We strap a 1.3 kg laptop, 274 x 181 mm, to the flat deck of a small rover, and it needs something soft under it. Measure from the laptop's centre, x across and y to the rear. It rests on its battery's flat underside (x -100 to 106, y -81 to -41) and on two 12 mm feet at (-85, 66) and (95, 66), all at one level. Straps press down along y = -53 and y = 65. The deck has an opening from x -57 to 10 and y -124 to 55, which should feed air to the laptop's underside. A 3 mm lead runs across at y = -66.5, in a clip 7 mm wide and 5.4 mm high, so keep at least 8 mm under the laptop. The rover shakes and brakes hard; the laptop must not slide. Three a year.

The laptop needs support at the battery and the two feet, and air between them. That makes a frame rather than a full pad. I cut it from firm foam, which grips the laptop, damps shaking and needs no tool beyond a laser.

The frame is 199 x 142 mm, so its front edge stays behind the lead and its rear corners lie under both feet. Its sides are 30 mm wide. The front one lies under the battery and the first strap, the rear one under the feet and the second strap, so the straps squeeze foam and do not bend the laptop's case. The opening of 139 x 82 mm overlaps the one in the deck and lets air through.

At 10 mm thick it clears the lead's clip by 4.6 mm before it is squeezed. The corners are rounded, 4 mm outside and 6 mm inside.

The model, in build123d:

```python
"""Riser."""

from functools import cache
from build123d import *

RISER_X, RISER_Y, RISER_T, RISER_RIM = (-68, 131), (-98, 44), 10, 30
CUT = Mode.SUBTRACT


@cache
def make_riser():
    """A foam frame, open in the middle for air to the laptop's underside.

    RISER_X and RISER_Y count from the rover's middle, where the laptop's centre is at (23.5, -35.5).
    The solid's origin is the middle of its underside. It is glued to the deck with that point at x 8, y 8.5 from the laptop's centre.
    """
    wide, long = RISER_X[1] - RISER_X[0], RISER_Y[1] - RISER_Y[0]
    with BuildPart() as riser:
        with BuildSketch():
            RectangleRounded(wide, long, 4)
            RectangleRounded(wide - 2 * RISER_RIM, long - 2 * RISER_RIM, 6, mode=CUT)
        extrude(amount=RISER_T)
    return riser.part


result = make_riser()
```
